Floor of an indoor delivery robot's welded steel frame. Datum: on the ground midway between the drive wheels; y rearward, z up, mm.
- Underside at z = 32, inside a skin of 245 radius round (0, ±27).
- Uprights stand on it at |x| = 115.75 to 118.75 and 161.25 to 167.25, and crosswise at y = −131 to −128. In that order, their tabs are 30 long at y = −85 and 60, 16 long at y = −106 and 72, and 16 long at x = ±145.
- Clear the wheels (165 diameter, |x| = 192 to 244) and brakes (102 diameter, |x| = 160 to 182), centred at y = 0, z = 82.5.
- Castors sweep 64 round (±78, −187) and (±115, 162).
- On each side wheel, brake and rear castor swing together about y = 72, z = 53: 5.5 degrees with the wheel going up, 4.5 with it going down.
- Skin tabs, 16 wide, lie below: M4 at (0, −258), (±205, −133.5), (±222, ±96); pins at (±205, 133.5).
- 26 mm springs enter at (±140, −80); cap screws M4, 20 fore and aft.
- An 8 kg battery drawer rests on top; M5 at (±22, 215).
- Screwdrivers pass at (±180, −173), (±177, −65), (±177, 135).
- Axle clamps, 40 wide and 48 along y, go in from below at (±140, 0), with screws at |x| = 128 and 152, y = ±15.
- Hands reach underneath.
- 1,000 a year.

The plate must join many uprights and let wheels, castors and tools through. S235 sheet, 3 mm thick, welds readily to the steel uprights, and a laser cuts the whole outline with its holes in one go.

The rim has a radius of 240, which leaves 5 mm to the skin, and is notched at three of the skin's tabs. The side openings clear the wheels and also the brakes, which hang down to z = 31.5 at rest and 25.8 at full swing, below the plate itself; 3.6 mm then stays free ahead of the brakes. The same openings, and those for the rear castors, let a driver reach the screws at |x| = 177. The side openings run inward to |x| = 119, so that the axle clamps and their screws go in too. Castor openings stay at least 68 from the swivel axes, so 4 mm stays free round the sweep at rest, and at least 2 mm ahead of the rear castors at full swing.

Slots with 0.25 mm of play take the uprights' tabs and set their places before welding. Screw points are holes for weld nuts, since 3 mm is thin for a thread. Springs pass 27 mm holes. Two 8 mm holes admit the driver at |x| = 180. The bare edges below are chamfered 0.5 for the hands.

CAD program (CadQuery, mm):

```python
"""Bottom plate. Its underside lies on z = 0, which is z = 32 in the brief; x and y are the brief's."""

import math
import cadquery as cq

BASE_CY = 27
TAB_W = 16
TAB_SEAT = 7
TOP_TAB_XS, TOP_TAB_R = (-180, -100, 100, 180), 232
LOW_TAB_XS, LOW_TAB_R = (-205, 0, 205), 231  # the rear shell has the outer two
FOOT_X = 222
FOOT_Y = 96
SHEET = 3
PLATE = 6
FLOOR_R = 240
FLOOR_CHAMFER, DRIVER_HOLE = 0.5, 8  # on the bare edges of its underside, where a hand reaches; the way to the light ring's screws
BOGIE_X, BOGIE_W = 140, 40  # each carries a drive wheel and a rear castor
PIVOT_Y = 72
BOGIE_GAP = 1.25  # a bush's flange and its end play
WEB_X = BOGIE_X - BOGIE_W / 2 - BOGIE_GAP  # outer face of a side web
OUTER_WEB_X = BOGIE_X + BOGIE_W / 2 + BOGIE_GAP
WEB_TABS, WEB_TAB_L = (-85, 60), 30
BULKHEAD_Y = -128
CASTOR_HOLES = 50
CASTOR_ROOM = 68
FRONT_CASTOR, REAR_CASTOR = (78, -187), (BOGIE_X - CASTOR_HOLES / 2, 162)
TRAY_SCREWS = [(s * 22, 215) for s in (1, -1)]
WELD_NUTS = {4: (7, 3.5, 5), 5: (9, 4.2, 6)}  # DIN 928: flats and height; the hole under it
SPRING_Y = -80
SPRING_HOLE = 27
SPRING_SCREWS = 40


def grid(dx, dy, at=(0, 0)):
    """The four corners of a hole pattern."""
    return [(at[0] + i * dx / 2, at[1] + j * dy / 2) for i in (-1, 1) for j in (-1, 1)]


def on_arc(x, radius):
    """The point at x on an arc about the centre of the base's front end."""
    return x, -BASE_CY - round(math.sqrt(radius**2 - x**2), 1)


TOP_TABS = [on_arc(x, TOP_TAB_R) for x in TOP_TAB_XS]
LOW_TABS = [on_arc(x, LOW_TAB_R) for x in LOW_TAB_XS]
LOW_FORKS = LOW_TABS[::2]
FEET = grid(2 * FOOT_X, 2 * FOOT_Y)


def outline(corners):
    """A sheet-thick block through corners (u, v) or (u, v, radius)."""
    block = cq.Workplane("XY").polyline([c[:2] for c in corners]).close().extrude(SHEET)
    for c in corners:
        if len(c) > 2:
            block = block.edges(cq.selectors.NearestToPointSelector((c[0], c[1], SHEET / 2))).fillet(c[2])
    return block


BULKHEAD_TAB, BULKHEAD_TABS = 16, (-145, 145)
SLOT_PLAY = 0.25
SHELL_PINS = [(-x, -y) for x, y in LOW_FORKS]
FLOOR_NUTS = {4: LOW_TABS + FEET + SHELL_PINS, 5: TRAY_SCREWS}
SPRINGS = [(s * BOGIE_X, SPRING_Y) for s in (1, -1)]
SPRING_NUTS = [(x, y + s * SPRING_SCREWS / 2) for x, y in SPRINGS for s in (1, -1)]
OUTER_WEB_TABS = (-106, PIVOT_Y)

(cx, cy), edge, wing = REAR_CASTOR, OUTER_WEB_X + PLATE + 1, SHELL_PINS[0][1] + TAB_SEAT + 1
wheel_room = [(260, -84), (260, 76), (185, 76, 8), (185, 35, 6), (WEB_X + 0.5, 35, 6), (WEB_X + 0.5, -35, 6), (edge, -35, 6), (edge, -84, 8)]
castor_room = [(cx - CASTOR_ROOM, 280), (cx - CASTOR_ROOM, cy - 30, 50), (cx - 30, cy - CASTOR_ROOM, 50), (cx + 30, cy - CASTOR_ROOM, 50), (187, 128, 10), (187, wing, 4), (260, wing), (260, 280)]

plate = cq.Workplane("XY").slot2D(2 * BASE_CY + 2 * FLOOR_R, 2 * FLOOR_R, 90).extrude(SHEET)

# room for the front castors, open to the rim
for s in (1, -1):
    x, y = s * FRONT_CASTOR[0], FRONT_CASTOR[1]
    angle = math.atan2(y + BASE_CY, x)
    plate = (
        plate.pushPoints([(x + 50 * math.cos(angle), y + 50 * math.sin(angle))])
        .slot2D(100 + 2 * CASTOR_ROOM, 2 * CASTOR_ROOM, math.degrees(angle))
        .cutBlind(SHEET)
    )

for corners in (wheel_room, castor_room):  # the driver reaches the clamps' and the pillars' screws through these
    room = outline(corners)
    plate = plate.cut(room).cut(room.mirror("YZ"))


def on_rim(e):
    """Whether an upright edge is a corner on the plate's round rim."""
    v = e.Center()
    return abs(math.hypot(v.x, abs(v.y) - BASE_CY) - FLOOR_R) < 0.01 and abs(v.y) > BASE_CY + 1 and abs(v.x) > 1


plate = plate.edges("|Z").filter(on_rim).fillet(3)

# the rim is cut back from the roots of the shells' tabs
notches = (
    cq.Workplane("XY")
    .pushPoints([(x, y - TAB_SEAT - 1 - 70 / 2) for x, y in LOW_TABS])
    .rect(TAB_W + 4, 70)
    .extrude(SHEET)
    .edges("|Z")
    .fillet(1.5)
)
plate = plate.cut(notches)

# tab slots of the side webs, the outer webs and the bulkhead
plate = (
    plate.pushPoints([(s * (WEB_X - SHEET / 2), y) for s in (-1, 1) for y in WEB_TABS])
    .rect(SHEET + SLOT_PLAY, WEB_TAB_L + SLOT_PLAY)
    .cutBlind(SHEET)
    .pushPoints([(s * (OUTER_WEB_X + PLATE / 2), y) for s in (-1, 1) for y in OUTER_WEB_TABS])
    .rect(PLATE + SLOT_PLAY, BULKHEAD_TAB + SLOT_PLAY)
    .cutBlind(SHEET)
    .pushPoints([(x, BULKHEAD_Y - SHEET / 2) for x in BULKHEAD_TABS])
    .rect(BULKHEAD_TAB + SLOT_PLAY, SHEET + SLOT_PLAY)
    .cutBlind(SHEET)
)

# the driver reaches the light ring's outer screws
plate = plate.pushPoints(TOP_TABS[::3]).circle(DRIVER_HOLE / 2).cutBlind(SHEET)

# the underside's outline, tab slots and driver holes; tabs, caps and screws cover its other holes
plate = plate.faces("<Z").edges().chamfer(FLOOR_CHAMFER)

for size, points in FLOOR_NUTS.items():
    plate = plate.pushPoints(points).circle(WELD_NUTS[size][2] / 2).cutBlind(SHEET)
plate = plate.pushPoints(SPRINGS).circle(SPRING_HOLE / 2).cutBlind(SHEET)
plate = plate.pushPoints(SPRING_NUTS).circle(WELD_NUTS[4][2] / 2).cutBlind(SHEET)

result = plate
```
